Three round units, each 8 mm in diameter, lie in half-round saddles inside a camera head: two gearmotors and a slip ring. One clamp design must hold all three. Measure from the unit's axis.

- The saddle's flat faces stand 0.6 mm behind the axis, with M1.6 threads 6 mm to either side.
- Along the axis, the slip ring leaves 4.8 mm between the saddle's end and its own 10 mm flange.
- Around one motor a housing with a 31.5 mm bore is slid on over clamp and screw heads. The bore's centre lies 10.2 mm behind the axis. The screws have ISO 7045 pan heads, 1.3 mm high and 3.2 mm across, rounded off to about 2 mm at the top.
- The unit must not turn under 40 mN m, nor be crushed.
- Dry, up to 50 °C.
- 600 clamps a year.

With 600 a year and three places to serve, one plain bridge is worth more than three tailored ones. It is milled from 6061-T6 and tumbled.

The width of 4.6 mm fits the slip ring's 4.8 mm gap. The saddle has the unit's 4 mm radius, and the feet end 0.2 mm short of the axis. Against the frame that leaves a 0.8 mm gap, so the screws always pinch the unit and never close metal to metal.

The housing's bore stands 5.5 mm from the axis at the middle, so the crown stops at 5 mm, 1 mm thick, with both corners cut off by 2.1 mm. The ears stop at 2.4 mm, because the screw heads need the next 1.3 mm. Their rounded tops clear the bore by 0.2 mm; square-edged heads of the same size would foul it.

At 0.04 N m each screw pulls about 125 N. Friction of 0.15 on both sides of the unit then holds 2 x 0.15 x 250 N x 4 mm = 300 mN m. The ear bends with 125 x 1.7 / 3.7 = 57 MPa.

The crown is weaker, and 0.04 N m is too much for it. Where the unit bears evenly all round, it also pushes each half of the saddle outward with 125 N, 4.5 mm below the middle of the crown's wall. That leaves 125 x (6 - 4.5) = 188 N mm on a section of 4.6 x 1 x 1 / 6 = 0.77 mm³, so the crown sees 188 / 0.77 + 125 / 4.6 = 271 MPa, while 6061-T6 may yield from 240 MPa. A unit that bears mostly at the crown bends it further. So the screws must be tightened to 0.015 N m only. At 47 N each they still hold 2 x 0.15 x 94 N x 4 mm = 113 mN m against the 40 asked, and the crown's stress falls to 102 MPa.

The model, in CadQuery:

```python
"""Motor clamp."""

import cadquery as cq

M16_CLEAR = 1.8
MOTOR_R = 4
CLAMP_W, CLAMP_HALF, CLAMP_SCREW, CLAMP_GAP, CLAMP_EAR, CLAMP_TOP = 4.6, 7.7, 6, 0.2, 2.4, 5
CLAMP_WAIST = 4.3
CLAMP_BEVEL = 2.1

base = cq.Workplane("XY", origin=(0, 0, CLAMP_GAP))
ears = base.box(2 * CLAMP_HALF, CLAMP_W, CLAMP_EAR - CLAMP_GAP, centered=(True, True, False))
motor = cq.Workplane("XZ").circle(MOTOR_R).extrude(CLAMP_W, both=True)
screws = (
    cq.Workplane("XY")
    .pushPoints([(-CLAMP_SCREW, 0), (CLAMP_SCREW, 0)])
    .circle(M16_CLEAR / 2)
    .extrude(CLAMP_TOP)
)

clamp = (
    base.box(2 * CLAMP_WAIST, CLAMP_W, CLAMP_TOP - CLAMP_GAP, centered=(True, True, False))
    .edges(">Z and |Y")
    .chamfer(CLAMP_BEVEL)
    .union(ears)
    .cut(motor)
    .cut(screws)
)

result = clamp
```
